- Moves filtered pool water straight up through a short duct; the jet also presses the robot to the wall.
- Duty: 15 m³/h against 0.03 bar, at 2,700 rpm, anticlockwise seen from above.
- Torque left for the blades: 0.13 N m.
- Datum: where the shaft's flat begins; up is positive.
- Shaft: 8 mm, with a flat that leaves 7 mm over its last 14 mm, and an M3 thread in its end.
- Duct: bore 73.6 mm at the bottom, 74.3 at the top, from 1 mm below the datum to 32 mm above. A finger guard ends at its lower edge.
- Always in chlorinated or salt water; only fine grit gets this far.
- One for each of 20,000 robots a year.

A large flow against 0.3 m of head calls for an axial wheel. It is 72 mm across, which leaves about 0.9 mm to the duct, on a 26 mm hub.

Between hub and duct 4.2 litres/s pass 3,700 mm², at 1.1 m/s. The three blades rise 6 mm in 48 degrees, a pitch of 45 mm, which at 45 turns a second would advance 2.0 m/s; the difference is the angle at which they meet the water and lift it. I estimate 0.12 N m, close to the limit, so flow and torque must be tested.

Each blade is 2 mm thick in the middle and 0.6 mm at both edges. It takes 48 of its 120 degrees, so no blade covers another and the wheel draws from a plain two-part mould, whose parting winds along the blades.

PP-GF30 is stiff and ignores pool water. The hub is hollow, to keep the walls even. A flatted bore takes the torque, and an M3 screw in the shaft's end holds the wheel.

The part in FreeCAD (millimetres):

```python
"""Impeller. Turning anticlockwise, seen from above, it drives the water up; each blade thins to both its edges."""

import FreeCAD as App
import Part
from FreeCAD import Vector
import math

UP = Vector(0, 0, 1)
MOTOR_SHAFT = 8
MOTOR_FLAT = 7
FLAT_LENGTH = 14
IMPELLER, IMPELLER_HUB, BLADES, BLADE, BLADE_EDGE, BLADE_SWEEP, BLADE_RISE = 72, 26, 3, 2, 0.6, 48, 6


def lean(height, angle):
    return abs(height) * math.tan(math.radians(angle))


def span(middle, size):
    return middle - size / 2, middle + size / 2


def outline(profile, angle=0):
    """A closed wire through the points (r, z), on the half plane at this angle about Z."""
    a = math.radians(angle)
    points = [Vector(r * math.cos(a), r * math.sin(a), z) for r, z in profile]
    return Part.makePolygon(points + points[:1])


def turned(profile):
    """Revolves the points (r, z) about Z."""
    return Part.Face(outline(profile)).revolve(Vector(0, 0, 0), UP, 360)


def flatted(z0, z1, play):
    """The hole for a motor shaft's end with its flat, which widens toward its mouth at z0."""
    draft = 0.55
    mouth = play + lean(z1 - z0, draft)
    radius, flat = MOTOR_SHAFT / 2, MOTOR_FLAT - MOTOR_SHAFT / 2
    bore = Part.makeCone(radius + mouth, radius + play, z1 - z0, Vector(0, 0, z0))
    side = Part.Face(outline([(-MOTOR_SHAFT, z0), (flat + mouth, z0), (flat + play, z1), (-MOTOR_SHAFT, z1)]))
    side.translate(Vector(0, -MOTOR_SHAFT, 0))
    return bore.common(side.extrude(Vector(0, 2 * MOTOR_SHAFT, 0)))


def wound(section):
    """A solid that follows one blade of the impeller; section gives its points (r, z) for the blade's height and thickness there."""
    wires = []
    for k in range(7):
        share = k / 6 - 0.5
        profile = section(9.5 - BLADE_RISE * share, BLADE - (BLADE - BLADE_EDGE) * (2 * share) ** 2)
        wires.append(outline(profile, BLADE_SWEEP * share))
    return Part.makeLoft(wires, True, False, False, 8)


def blade_section(z, thick):
    """Under the blade the hub draws the other way."""
    r, (low, high) = IMPELLER_HUB / 2, span(z, thick)
    return [(r - 1, 1.3), (r + 0.15, 1.3), (r + 0.15 + lean(low - 1.3, 1), low), (IMPELLER / 2, low), (IMPELLER / 2, high), (r - 1, high)]


r = IMPELLER_HUB / 2
blade = wound(blade_section)
blades = [blade.rotated(Vector(0, 0, 0), UP, 360 / BLADES * i) for i in range(BLADES)]
hub = turned([(0, 1), (6.4, 1), (6.6, FLAT_LENGTH), (r - 2.2, FLAT_LENGTH), (r - 2, 1), (r, 1), (r - lean(FLAT_LENGTH + 2, 1), FLAT_LENGTH + 3), (0, FLAT_LENGTH + 3)])
impeller = hub.fuse(blades).removeSplitter()
impeller = impeller.cut(flatted(1, FLAT_LENGTH, 0.02))
impeller = impeller.cut(Part.makeCylinder(3.4 / 2, 3, Vector(0, 0, FLAT_LENGTH)))

result = impeller
Part.show(result)
```
